When the crawler's head turns in a brick sewer, the outer corner of its lamp hits the wall first. We want a fender there that takes the knocks and is cheap to replace.

All positions are from the head's turning axis. The lamp is a part-ring on the head, from radius 48 to 62 and 14 mm long along the axis. At 46° from the top it has a radial 3.4 mm hole, in the middle of its length, and behind that the head has an M3 thread, 8 deep from radius 48. The same screw holds this end of the lamp. Nothing else is near, out to radius 100. The fender must not stand ahead of the lamp's front, where it would shade the light, nor behind its back, which glows. A crew member changes it at the manhole with one hex key. 25 a year, plus spares.

The fender should wear and give before lamp or brick does. Acetal is tough, slides on wet brick and takes up hardly any water. The outline is milled from plate, with no mould for so few.

It is 10 mm thick, centred on the lamp's 14, so it stands clear of the light at front and back. Its foot is hollowed to radius 62 and sits on the lamp's curve, which keeps it from twisting about its single screw. It reaches out to radius 84, 22 mm proud of the lamp. Its outer edge slopes, and the corners there are rounded to 6 and 8 mm so that it glances off joints.

The M3 head's seat lies about 16 mm deep, where brick can't reach it, and 4 mm of acetal remains under it. A 25 mm screw then passes the lamp and enters the head's thread by 7 mm. The back is flat, which keeps the full 2 mm of wall between the screw head's 6 mm pocket and the back. A recess there only 0.8 deep would thin it to 1.2, and nothing needs one.

The model, in CadQuery:

```python
"""Lamp guard. A fender on the lamp's outer corner; it stands along +Y from the roll axis."""

import cadquery as cq

CLEAR = {3: 3.4, 4: 4.5, 5: 5.5, 6: 6.6, 8: 9}
CAP_HEAD = {3: 5.5, 4: 7, 5: 8.5, 6: 10, 8: 13}
LAMP_R = 62
GUARD_T, GUARD_H, GUARD_W = 10, 24, 22

ear = (
    cq.Workplane("XY")
    .polyline([
        (-GUARD_W / 2 - 3, LAMP_R - 4),
        (GUARD_W / 2 - 2, LAMP_R - 4),
        (GUARD_W / 2, LAMP_R + GUARD_H + 2),
        (-GUARD_W / 2 + 2, LAMP_R + GUARD_H - 8),
    ])
    .close()
    .extrude(GUARD_T)
    .edges("|Z").edges(">Y").fillet(6)
    .edges(cq.selectors.NearestToPointSelector((-GUARD_W / 2 + 2, LAMP_R + GUARD_H - 8, GUARD_T / 2))).fillet(8)
    .cut(cq.Workplane("XY").circle(LAMP_R).extrude(GUARD_T))
)

# A clearance hole with room for the head of an ISO 4762 screw.
guard = (
    ear.copyWorkplane(cq.Workplane("ZX", origin=(0, LAMP_R + GUARD_H + 2, GUARD_T / 2)))
    .pushPoints([(0, 0)])
    .cboreHole(CLEAR[3], CAP_HEAD[3] + 0.5, GUARD_H - 2, depth=GUARD_H + 4)
)

result = guard
```
